- Stores the handle's work in two springs, then snaps a bevel pinion round. Heights are from the mounting face, along the lever's axis.
- Bearings: Ø12.3 at 4.5 to 6.5 mm; a split one, Ø14.2 at 26 to 38 mm on one side and Ø14.1 at 30 to 34 mm on the other; the hub's cup, Ø17.1, at 72 to 78 mm.
- Swing 130° between housing stops at 50.5 to 55 mm; dead centre 72° from OFF.
- Two spring guides with Ø5.3 eyes, 2 mm thick, run at 56.7 mm height on a 14 mm radius, opposite each other. Each pushes with up to 270 N. Its main spring, Ø15, starts 4.2 mm from the eye's centre and runs to a fixed seat 41 mm from the lever's axis.
- Pinion: 10 teeth, module 2.75, mitre, its axis at 32 mm, ratio 1 to 1.
- The hub drives through two dogs of 65° and needs about 46° of free play.
- A return spring, 10 mm in coil radius, sits round the lever under the hub. One leg needs an anchor at 14 mm radius.
- A 6 mm square shaft may pass through.
- Greased. 30,000 a year.

Shaft, gear, cranks and jaws must keep their angles to one another, so they are one zinc die casting, tumbled and painted. The tool parts between crank and gear.

Only 130° of swing is needed, so the gear is a sector of five teeth, backed by a flange. The double crank is 7.2 mm wide with Ø5 pins. At 270 N, acting 1.2 mm from the root, a pin sees 270 × 1.2 / 12.3 = 26 MPa. One pin runs on, thinner, as the return spring's anchor.

At the front, two jaws of 67.5° leave gaps of 112.5° for the hub's dogs, which gives the free play. Flats on the boss clear the main springs at OFF. Four ribs hold the return spring off them, and one runs on inside the coil to centre it.

The bore is 8.9 mm at its narrowest and clears the square shaft's 8.5 mm diagonal. It widens to both ends, so two cores can draw.

CAD program (build123d, mm):

```python
"""Spring lever. Hollow shaft, bevel sector and double crank in one casting, drawn half way from OFF to ON."""

from math import acos, atan2, cos, degrees, hypot, pi, radians, sin, tan
from build123d import *

DRAFT = 0.6
AXIS_Y = 32
FLOOR = 4.5
GROOVE = 6.5
TURN = 90
TEST = 45
SWING, DEAD = 130, 72  # dead centre comes with the handle 73 degrees from OFF on closing, and 26 on opening
MODULE, TEETH, GEAR_FACE, GEAR_R, GEAR_BACK, BACKLASH = 2.75, 10, 7, 14.6, 15, 0.25  # mitre gears
CRANK = 14
CRANK_W = 7.2
CRANK_Y = AXIS_Y + GEAR_BACK
TOGGLE_Y = 56.7
GUIDE_T = 2
LEVER_D = 14.2
BOSS_D = 17
BOSS_END = 78.2
CUP_Y = 72
JAW = (180 - TEST) / 2
WING_ANGLE = 90 + (TURN - TEST) / 2
COIL_R = 10
COIL_WIRE = 1.2
COIL_PITCH = 1.25
PEG_D = 3
PEG_ANGLE = degrees(acos((COIL_R - (COIL_WIRE + PEG_D) / 2) / CRANK))  # from the root of a return spring's leg to its peg
PEG_SPAN = 270 + DEAD - WING_ANGLE
COIL_TURNS = 4 + (PEG_SPAN - 2 * PEG_ANGLE) / 360
COIL_H = COIL_TURNS * COIL_PITCH
COIL_Y, REST_R, REST_W, REST_SPREAD = CUP_Y - COIL_H - 1, 11, 2.4, 22  # the hub's return spring, and the lever's ribs that it rests on
BOTH = (1, -1)
ADD, CUT, KEEP = Mode.ADD, Mode.SUBTRACT, Mode.INTERSECT


def polar(r, angle):
    return r * cos(radians(angle)), r * sin(radians(angle))


def at_z(z):
    return Plane.XY.offset(z)


def outline(points, mode=ADD):
    """Sketches a polygon; a third number rounds that corner."""
    face = Face(Wire.make_polygon([p[:2] for p in points]))
    for x, y, *radius in points:
        if radius:
            face = face.fillet_2d(radius[0], [face.vertices().sort_by_distance((x, y, 0))[0]])
    add(face, mode=mode)


def field(x0, x1, y0, y1, *radius, mode=ADD):
    """Sketches a rectangle between limits."""
    outline([(x, y, *radius) for x, y in ((x0, y0), (x1, y0), (x1, y1), (x0, y1))], mode)


def wedges(start, end, mode=ADD):
    """Sketches two opposite wedges between two angles, outside the middle."""
    for a in (0, 180):
        outline([polar(2, a + start), polar(30, a + start), polar(30, a + end), polar(2, a + end)], mode)


def pull(part, depth, mode=ADD, angle=DRAFT):
    """Extrudes the last sketch, narrowing by the mould's draft."""
    plane = part.pending_face_planes[0]
    neutral = plane if depth > 0 else plane.reverse()
    for prism in extrude(amount=depth, mode=Mode.PRIVATE, clean=False).solids():
        sides = [f for f in prism.faces() if abs(f.normal_at().dot(plane.z_dir)) < 0.5]
        add(prism.draft(sides, neutral, angle), mode=mode)


def block(plane, x0, x1, y0, y1, depth):
    """A drafted rib, tongue or pocket."""
    with BuildPart() as part:
        with BuildSketch(plane):
            field(x0, x1, y0, y1)
        pull(part, depth)
    return part.part


def pegs(plane, places, d, depth, angle=DRAFT):
    """Drafted bosses, pegs or cored holes."""
    with BuildPart() as part:
        with BuildSketch(plane):
            with Locations(*places):
                Circle(d / 2)
        pull(part, depth, angle=angle)
    return part.part


def mitre_gear(angles):
    """A straight bevel gear about z with teeth at those angles, its apex at the origin."""
    cone, pressure = radians(45), radians(25)
    pitch = MODULE * TEETH / 2 / cos(cone)

    def flank(h):
        slope = acos(min(pitch * cos(pressure) / (pitch + h), 1))
        turn = (pi * MODULE / 2 - BACKLASH / 2) / 2 / pitch + tan(pressure) - pressure - tan(slope) + slope
        return h, max(pitch + h, pitch * cos(pressure)) * turn

    points = [flank(h * MODULE) for h in (-1.25, 0, 0.85)]
    toe, root = 1 - GEAR_FACE / pitch, cone - atan2(1.05 * MODULE, pitch)
    with BuildPart() as tooth:
        for k in (toe, 1.2):
            with BuildSketch(Plane(origin=(k * pitch * sin(cone), 0, k * pitch * cos(cone)), x_dir=(cos(cone), 0, -sin(cone)), z_dir=(sin(cone), 0, cos(cone)))):
                with BuildLine():
                    arcs = [ThreePointArc(*[(k * h, s * k * w) for h, w in points]) for s in BOTH]
                    for end in (0, 1):
                        Line(arcs[0] @ end, arcs[1] @ end)
                make_face()
        loft()
    near = toe * hypot(pitch, 1.05 * MODULE) - 0.1
    with BuildPart() as part:
        with BuildSketch(Plane.XZ):
            outline([(0, near * cos(root)), (near * sin(root), near * cos(root)), (pitch * tan(root), pitch), (0, pitch)])
        revolve(axis=Axis.Z)
        add([tooth.part.rotate(Axis.Z, a) for a in angles])
        add(pegs(at_z(GEAR_BACK), [(0, 0)], 2 * GEAR_R, -GEAR_BACK, 1), mode=KEEP)
    return part.part


CRANK_ANGLE, TOOTH = 90 + DEAD - SWING / 2, 360 / TEETH

pins, eye = [polar(s * CRANK, CRANK_ANGLE) for s in BOTH], TOGGLE_Y - GUIDE_T / 2 - 0.2
with BuildPart() as sector:
    add(mitre_gear([k * TOOTH for k in range(-2, 3)]).moved(Pos(0, 0, AXIS_Y)))
    add(pegs(at_z(CRANK_Y), [(0, 0)], 2 * GEAR_R, 1.7, 1))  # a flange backs the teeth
    add(block(Plane.YZ.offset(GEAR_R + 1), -20, 20, AXIS_Y, eye, -GEAR_R - 1), mode=KEEP)
with BuildPart() as part:
    add(sector.part)
    add(pegs(at_z(CRANK_Y), [(0, 0)], LEVER_D, GROOVE + 0.2 - CRANK_Y))
    add(pegs(at_z(GROOVE + 0.2), [(0, 0)], 12.1, FLOOR - GROOVE))
    with BuildSketch(at_z(CRANK_Y)):
        SlotCenterToCenter(2 * CRANK, CRANK_W, rotation=CRANK_ANGLE)
    pull(part, eye - CRANK_Y, angle=1)
    with BuildSketch(at_z(CRANK_Y)):
        Circle(BOSS_D / 2 + 0.1)
        Rectangle(14.4, 2 * BOSS_D, rotation=CRANK_ANGLE - 33, mode=KEEP)  # flats clear the springs at OFF
    pull(part, BOSS_END - CRANK_Y)
    # Four ribs follow the return spring's first turn and keep it off the main springs; one runs on inside the coil and centres it
    root = WING_ANGLE + PEG_ANGLE + TEST - SWING / 2
    angles = [CRANK_ANGLE + across - s * REST_SPREAD for across in (-90, 90) for s in BOTH]
    ribs = [(a, REST_R, COIL_Y - COIL_WIRE / 2 + (a - root) % 360 / 360 * COIL_PITCH) for a in angles]
    for a, reach, top in [*ribs, (angles[0], COIL_R - 0.25, CUP_Y - 0.4)]:
        with BuildSketch(at_z(CRANK_Y)), Locations(Rot(Z=a)):
            field(LEVER_D / 2, reach, -REST_W / 2, REST_W / 2)
        pull(part, top - CRANK_Y, angle=1)
    add(pegs(at_z(eye), pins, 5, 6, 1))
    add(pegs(at_z(eye + 6), pins[1:], PEG_D + 0.34, CUP_Y - 0.2 - eye - 6, 1))
    with BuildSketch(at_z(BOSS_END)):
        wedges(JAW / 2, 180 - JAW / 2)
    pull(part, CUP_Y - 0.2 - BOSS_END, CUT, 1)
    for z in (FLOOR, BOSS_END):
        add(pegs(at_z(z), [(0, 0)], 8.9 + 2 * abs(CRANK_Y - z) * tan(radians(0.8)), CRANK_Y - z, 0.8), mode=CUT)

result = part.part
```
